Hold down a 23 kg battery in a mobile robot, and carry its computer on top.

Take the middle of the battery's width, at floor-plate level, as the datum. Lengthwise, the pads, the floor plate's threads and the computer share one middle, 21 mm ahead of the battery's.
- Battery: 260 wide, 225 high, 200 long. Stops already hold it lengthwise. Two sponge pads, 40 x 90, lie on top, centred 85 mm to each side and squeezed to 4 mm.
- The floor plate has M6 threads 149 mm out on both sides, in pairs 60 mm apart.
- The computer, 1.2 kg and 46 mm high, needs four M3 threads at ±84 across and ±35 along.
- A shelf hangs 286 mm above the floor plate; leave air over the computer.
- Relay terminals stand 16 mm from the battery's right side.
- Load: 3 g upward, or 680 N.

The bay is dry but may see spills. Quantity: 2,000 a year.

A hoop over the battery takes the upward load straight to the floor plate. It is bent from S235 flat bar, 90 x 3 mm, then drilled and powder coated. The legs are 229 mm deep and only 262 mm apart, so in a press brake the second leg would swing into the ram; a bar bender has no such limit. Stock bar also saves cutting the edges.

At 90 mm the bar covers the pads and takes both rows of computer screws. The pads press up with 340 N each, 47.5 mm inside the legs: 340 x 47.5 = 16,150 Nmm. Across the M3 holes the section modulus is 126 mm³, so the stress is 128 MPa, against a yield of 235.

The legs clear the battery by 1 mm and stay 12 mm from the relay terminals. With pads, strap and computer stacked up, 8 mm of air remain under the shelf.

The part in CadQuery (millimetres):

```python
"""Battery strap, drawn in its place in the robot: the brief's datum lies at x = 16, z = 160, and the strap's middle at y = 56."""

import cadquery as cq

CLEAR = {3: 3.4, 4: 4.5, 5: 5.5, 6: 6.6, 8: 9, 10: 11}  # clearance holes, ISO 273 medium

FLOOR_Z = 160

BATTERY = dict(w=260, long=200, high=225, x=16, y=35, pad=4, posts=-78)  # it stands right of the robot's middle
BATTERY_STRAP_Y = 56
BATTERY_STRAP_W = 90
BATTERY_STRAP_T = 3
BATTERY_STRAP_FOOT = 29

half, top = BATTERY["w"] / 2 + 1, FLOOR_Z + BATTERY["high"] + BATTERY["pad"]
outer_half, outer_top = half + BATTERY_STRAP_T, top + BATTERY_STRAP_T
foot_end, foot_top = half + BATTERY_STRAP_FOOT, FLOOR_Z + BATTERY_STRAP_T


def both_sides(points):
    return [*points, *((-x, y) for x, y in points[::-1] if x)]


def at_corners(corners):
    """Picks the edges across the strap at these corners, on both sides of the battery's middle."""

    def picked(edge):
        c = edge.Center()
        return any(abs(abs(c.x - BATTERY["x"]) - x) < 0.1 and abs(c.z - z) < 0.1 for x, z in corners)

    return picked


# The underside from the right foot to the left one, then back over the top
underside = both_sides([(foot_end, FLOOR_Z), (half, FLOOR_Z), (half, top)])
upperside = both_sides([(foot_end, foot_top), (outer_half, foot_top), (outer_half, outer_top)])

strap = (
    cq.Workplane("XZ", origin=(BATTERY["x"], BATTERY_STRAP_Y, 0))
    .polyline(underside + upperside[::-1])
    .close()
    .extrude(BATTERY_STRAP_W / 2, both=True)
)

# The bends' inner radius is one thickness
strap = strap.edges("|Y").filter(at_corners([(outer_half, foot_top), (half, top)])).fillet(BATTERY_STRAP_T)
strap = strap.edges("|Y").filter(at_corners([(half, FLOOR_Z), (outer_half, outer_top)])).fillet(2 * BATTERY_STRAP_T)

# Battery screws, through the feet
strap = (
    strap.copyWorkplane(cq.Workplane("XY", origin=(BATTERY["x"], BATTERY_STRAP_Y, foot_top)))
    .rarray(2 * (BATTERY["w"] / 2 + 19), 60, 2, 2)
    .hole(CLEAR[6], 4)
)

# Computer screws, through the top
strap = (
    strap.copyWorkplane(cq.Workplane("XY", origin=(BATTERY["x"], BATTERY_STRAP_Y, outer_top)))
    .rarray(2 * 84, 2 * 35, 2, 2)
    .hole(3, 4)
)

result = strap
```
